Under the pan bearing of a camera mount we need a fork that carries the tilt unit and lets the crew set its angle by hand. Datum is the underside of the bearing's inner ring, on the pan axis, z up.

The ring is 14.9 mm across; the outer ring beside it must not be touched, nor the fixed housing that holds it, whose lip has an 18.8 mm bore and reaches down to z = −1.5. A spindle reaches 4 mm down, 10 mm across with two flats at 7.5 mm that face ±y, and an M3 screw comes through it.

The tilt unit has two fingers, 3 mm thick and 15 mm wide with round ends, at y = ±3.05. They pivot on an M5 cross screw at x = −2, z = −18. A hand knob tightens it from +y, into a cap nut 8 mm across flats.

Once tightened, the joint has to hold 0.3 N m about that screw. Production is 50 a year.

Fingers, a nut pocket and a keyed socket in one small piece suit sintering, and PA12 is tough enough to be clamped again and again. It is built with the fingers lying flat.

- A boss 14.5 mm across and 2 mm high bears on the inner ring alone. Below it is a 26 mm disc, 8 mm thick, which turns 0.5 mm under the housing's lip.
- The socket is 4.4 mm deep for a 4 mm tenon, so the boss seats first. Under it, a 4 mm hole takes a threaded insert for the M3 screw.
- Three prongs stand either side of the tilt unit's two fingers, in slots of 3.2 mm. That makes four friction faces. At a friction of 0.2 and 5 mm mean radius, 0.3 N m needs 0.3 / (4 × 0.2 × 0.005) = 75 N of clamping, which a hand knob gives.
- The slots run up to z = −10, which leaves 0.5 mm above the fingers' round ends.
- A raised boss on the −y side holds the nut in a hexagonal pocket, so the knob is turned with one hand.

The model, in build123d:

```python
"""Pan fork. z = 0 is the face that clamps the bearing's inner ring."""

from build123d import *

PAN_BEARING_Z = 128
SPINDLE_STEP_D = 14.5
TENON_D = 10
TENON_FLATS = 7.5
TENON_L = 4
TENON_SHORT = 0.4
PRINT_PLAY = 0.2  # in the gimbal's sintered slots and sockets
FORK_D, FORK_T = 26, 8
KNUCKLE_X, KNUCKLE_Z = -2, 110
FINGER_R, FINGER_T, FINGER_Y, FINGERS_W = 7.5, 3, 3.05, 15.6  # standard action-camera fingers on an M5 screw
NUT_SEAT_Y = -9
DOWN = (Align.CENTER, Align.CENTER, Align.MAX)
CUT = Mode.SUBTRACT


def across(y):
    """A sketch plane at y with x and z as its axes; it extrudes toward -y."""
    return Plane.XZ.offset(-y)


def finger(x, z, reach, grow=0):
    """The side view of a finger: round about its screw, straight for reach upward (or downward, if negative)."""
    with BuildSketch() as outline:
        with Locations((x, z)):
            Circle(FINGER_R + grow)
        with Locations((x, z + reach / 2)):
            Rectangle(2 * (FINGER_R + grow), abs(reach))
    return outline.sketch


z = KNUCKLE_Z - PAN_BEARING_Z
prongs = finger(KNUCKLE_X, z, FINGER_R + 2)
with BuildPart() as fork:
    with Locations((0, 0, -2)):
        Cylinder(FORK_D / 2, FORK_T, align=DOWN)
    fillet(fork.edges().filter_by(GeomType.CIRCLE), 1)
    Cylinder(SPINDLE_STEP_D / 2, 2, align=DOWN)
    extrude(across(FINGERS_W / 2) * prongs, amount=FINGERS_W)
    with BuildSketch(across(-FINGERS_W / 2)):
        with Locations((KNUCKLE_X, z)):
            Circle(6.3)
    extrude(amount=3.7)
    for y in (FINGER_Y, -FINGER_Y):
        with Locations((KNUCKLE_X, y, -2 - FORK_T)):
            Box(2 * FINGER_R + 2, FINGER_T + PRINT_PLAY, 2 * FINGER_R + 2, align=DOWN, mode=CUT)
    with BuildSketch(across(NUT_SEAT_Y)):
        with Locations((KNUCKLE_X, z)):
            RegularPolygon(4 + PRINT_PLAY / 2, 6, major_radius=False)
    extrude(amount=4, mode=CUT)
    with Locations((KNUCKLE_X, 0, z)):
        Cylinder(2.65, 30, rotation=(90, 0, 0), mode=CUT)
    with BuildSketch():
        Circle((TENON_D + PRINT_PLAY) / 2)
        Rectangle(2 * TENON_D, TENON_FLATS + PRINT_PLAY, mode=Mode.INTERSECT)
    extrude(amount=-TENON_L - TENON_SHORT, mode=CUT)
    Cylinder(2, TENON_L + 5, align=DOWN, mode=CUT)

result = fork.part
```
